- A plastic limb holds a probe holder by its round 3.175 mm shank. The shank is clamped by an M2.5 thumbscrew. This part must keep the clamping force out of the plastic, which would creep.
- The limb is 9 mm thick and 8.4 mm high where the part goes. Nothing may stand out of its front or rear face.
- The part is glued into a 5.05 mm bore that runs through the limb from face to face, lined up by a pin through the shank's hole.
- The shank passes lengthwise into the limb, parallel to its faces, with its axis 5.8 mm from the rear face. The limb's hole for it is 3.25 mm.
- The thumbscrew enters from the rear, square to the shank.
- Finger-tight, it presses with about 200 N.
- Yearly need: 500. Room air, wiped with isopropanol.

To keep the force in metal, one piece must hold both the screw's thread and the wall that the shank is pressed against. A short rod with a cross hole does this: the shank passes through it and the screw comes down its axis.

It is 5 mm brass C360 rod sawn to 9 mm, the limb's thickness, then cross-drilled 3.25 mm at 5.8 mm from the rear end. The M2.5 thread runs from that end into the cross hole, giving 4.2 mm of thread, about nine turns. Behind the shank 1.6 mm of solid brass takes the push.

The weakest section is beside the cross hole, where two segments of 2.3 mm² remain. They carry 200/4.6 = 43 MPa, well within the brass. Stock rod needs no turning, only a saw, a drill jig and a tap.

The model, in CadQuery:

```python
"""Clamp barrel, stood on end: z = 0 is its rear end, where the thumbscrew enters, and the front end is at z = -9."""

import cadquery as cq

M2_5 = 2.5
POST_T = 9
SOCKET_D, SOCKET_X = 3.25, 5.8  # takes a 1/8 inch probe holder shank
BARREL_D = 5  # the shank passes through it, so that the thumbscrew's force stays in brass

barrel = (
    cq.Workplane("XY")
    .circle(BARREL_D / 2)
    .extrude(-POST_T)
    .faces(">Z")
    .workplane()
    .hole(M2_5, SOCKET_X)
)
socket = (
    cq.Workplane("XZ")
    .center(0, -SOCKET_X)
    .circle(SOCKET_D / 2)
    .extrude(BARREL_D, both=True)
)

result = barrel.cut(socket)
```
